Battery door in the belly of a toy quadcopter, opened by thumb without tools; 50,000 a year. Origin: front edge of the opening, centred, on the belly's outer face; y to the rear, z into the body.

- Opening 31.5 × 78 mm, corner radius 2.
- Front ledges: two, 10.5 mm wide at x ±7.5, 1.0 thick, reaching to y 1.8.
- Rear wall: 1 mm thick, with a window 9.5 mm wide from z 2.9 to 8.2.
- Battery: 66 × 28 × 11 mm, 37 g, resting at z 1.0 from y 4.2. Beside it, room up to z 8.0; ahead of it, a cross wall that ends at z 2.5.
- Behind it, a pocket 13.6 mm wide from y 71.5 to the rear wall, up to z 13.4. Its walls, 1 mm thick, end at z 3.5; outside them the room beside the battery runs on.
- Ground is 20 mm below.
- A hard landing presses the battery on the door with 36 N.

A 1.0 mm ABS plate would bend too far: 36 N spread over the battery's 66 mm, on a span of 77 mm, gives 18 × (77/2 − 66/4) = 400 N·mm, or 77 MPa in the bare plate. Two rails, 6.5 mm high, use the room beside the battery and bring that to about 13 MPa. A low cross rib stiffens the latch end.

Two tongues, 10 mm wide, hook over the front ledges, so the door swings down and then slides off. At the rear a U-shaped spring, 1.1 mm thick, rises into the pocket and comes back down through the door. The fold gives it length in little room. Its barb stands out 1.2 mm and its whole back is a ramp, so the door snaps shut by itself. The free end stands 4 mm below the belly as a thumb tab.

The latch is the weak place: half the landing load puts its bow at 18 × 4.8/2.4 = 36 MPa, near ABS's limit, so it needs a drop test. It narrows both ways from the door's inner face, where the mould parts.

The part in CadQuery (millimetres):

```python
"""Battery door. Its tongues are hooked over the ledges in the bay's front, and its latch snaps into the rear wall.
The program's origin lies 34 mm behind the brief's and 15.6 mm above it."""

import math
import cadquery as cq

WALL = 1.0
DRAFT = 0.6
SLIP = 0.1
LEAD_IN = 0.3
HOOK_LAND = 0.6
BAY_W = 33.5
BAY_FRONT = -35
BAY_DEPTH = 15.6
BAY_CORNER_R = 3
BAY_REAR = 45
CEILING = -2.2
CELL_PLAY = 0.4
DOOR_GAP = 0.25
LEDGE_X = 7.5
LEDGE_W = 10.5
LEDGE_L = 1.8
DOOR_TOP = WALL - BAY_DEPTH
LEDGE_Y = BAY_FRONT + WALL + LEDGE_L
DOOR_END = BAY_REAR - WALL - DOOR_GAP
RAIL_X = 14.9
RAIL_H = 6.5
RAIL_Y = (-29.5, 40.2)
DOOR_RIB_H = 2
DOOR_RIB_T = 1.2
LATCH_W = 13
LATCH_T = 1.1
LATCH_ROOT_T = 1.4
LATCH_BEND = (41.1, -5.5)  # y and height of the centre of its bow
LATCH_BEND_R = 2
LATCH_Z = -12.6
LATCH_TAB_L = 4
LATCH_TAB_T = 1.3
LATCH_DRAFT = 3
BARB_W = 9
BARB_REACH = 1.2
BARB_H = 5.6
BARB_LIFT = 0.2


def tan(degrees):
    return math.tan(math.radians(degrees))


FROM_Y = (True, False, False)
LEDGES = [(side * LEDGE_X, 0) for side in (-1, 1)]
BAY_L = BAY_REAR - BAY_FRONT


def rib(length, width, start, end):
    """A drafted block along z that has this plan at start and widens toward end."""
    height = start - end
    spread = 2 * height * tan(DRAFT)
    return (
        cq.Workplane("XY", origin=(0, width / 2, end))
        .rect(length + spread, width + spread)
        .extrude(height, taper=DRAFT)
    )


def latch_section():
    """The U-shaped spring, in y and z: it rises from the door, bows over, and comes down through it as a thumb tab."""
    (y, z), outer, inner = LATCH_BEND, LATCH_BEND_R, LATCH_BEND_R - LATCH_T
    root, end = y - inner - SLIP, -BAY_DEPTH - LATCH_TAB_L
    return (
        cq.Workplane("YZ")
        .moveTo(y - outer, z)
        .threePointArc((y, z + outer), (y + outer, z))
        .lineTo(DOOR_END, LATCH_Z)
        .lineTo(DOOR_END - SLIP, end)
        .lineTo(DOOR_END - LATCH_TAB_T + SLIP, end)
        .lineTo(DOOR_END - LATCH_TAB_T, LATCH_Z)
        .lineTo(y + inner, z)
        .threePointArc((y, z + inner), (y - inner, z))
        .lineTo(root, DOOR_TOP)
        .lineTo(root - LATCH_ROOT_T, DOOR_TOP)
        .close()
    )


def latch_outline():
    """The latch seen from the tail: it narrows both ways from the door's inner face."""
    heights = (-BAY_DEPTH - LATCH_TAB_L - WALL, DOOR_TOP, CEILING)
    points = [
        (side * (LATCH_W / 2 - abs(z - DOOR_TOP) * tan(LATCH_DRAFT)), z)
        for side in (1, -1)
        for z in heights[::side]
    ]
    return cq.Workplane("XZ").polyline(points).close()


front, riser = BAY_FRONT + WALL + DOOR_GAP, LEDGE_Y + DOOR_GAP + SLIP
latch = (
    latch_section()
    .extrude(LATCH_W, both=True)
    .faces("<Z")
    .edges("|X")
    .fillet(LEAD_IN)
    .intersect(latch_outline().extrude(BAY_L, both=True))
)

door_l = DOOR_END - SLIP - front
ledge_notches = (
    cq.Workplane("XY", origin=(0, front, -BAY_DEPTH))
    .pushPoints(LEDGES)
    .box(LEDGE_W + 2 * DOOR_GAP, riser - front, WALL, centered=FROM_Y)
)
latch_opening = cq.Workplane(
    "XY", origin=(0, LATCH_BEND[0] - LATCH_BEND_R + LATCH_T - SLIP, -BAY_DEPTH)
).box(LATCH_W + 2 * WALL, 3 * LATCH_BEND_R, WALL, centered=FROM_Y)
door = (
    cq.Workplane("XY", origin=(0, front, -BAY_DEPTH))
    .box(BAY_W - 2 * WALL - 2 * DOOR_GAP, door_l, WALL, centered=FROM_Y)
    .edges("|Z")
    .fillet(BAY_CORNER_R - WALL)
    .cut(ledge_notches)
    .cut(latch_opening)
)

for x, _ in LEDGES:
    tongue = (
        cq.Workplane("YZ", origin=(x, 0, 0))
        .polyline([
            (front, DOOR_TOP),
            (riser + WALL + LEAD_IN, DOOR_TOP),
            (riser + WALL, DOOR_TOP + WALL),
            (front, DOOR_TOP + WALL),
        ])
        .close()
        .extrude(LEDGE_W / 2 - DOOR_GAP, both=True)
    )
    door = door.union(tongue)

# Chamfered rails beside the cell and a rib at the latch carry the cell through a hard landing
rail = (
    rib(WALL, RAIL_Y[1] - RAIL_Y[0], DOOR_TOP + RAIL_H, DOOR_TOP)
    .faces(">Z")
    .edges("<X")
    .chamfer(CELL_PLAY)
    .translate((RAIL_X, RAIL_Y[0], 0))
)
latch_rib = rib(2 * RAIL_X, DOOR_RIB_T, DOOR_TOP + DOOR_RIB_H, DOOR_TOP).translate(
    (0, RAIL_Y[1] - DOOR_RIB_T - 2 * SLIP, 0)
)
door = door.union(rail).union(rail.mirror("YZ")).union(latch_rib)

# The barb lies close to the door's plane, so that bowing doesn't draw it out; its whole back is a ramp
tip = DOOR_END + BARB_REACH
barb = (
    cq.Workplane("YZ")
    .polyline([
        (DOOR_END - WALL / 2, LATCH_Z),
        (DOOR_END, LATCH_Z),
        (tip, LATCH_Z + BARB_LIFT),
        (tip, LATCH_Z + HOOK_LAND),
        (DOOR_END - WALL / 2 - SLIP, LATCH_Z + BARB_H),
    ])
    .close()
    .extrude(BARB_W / 2, both=True)
)

result = door.union(latch).union(barb)
```
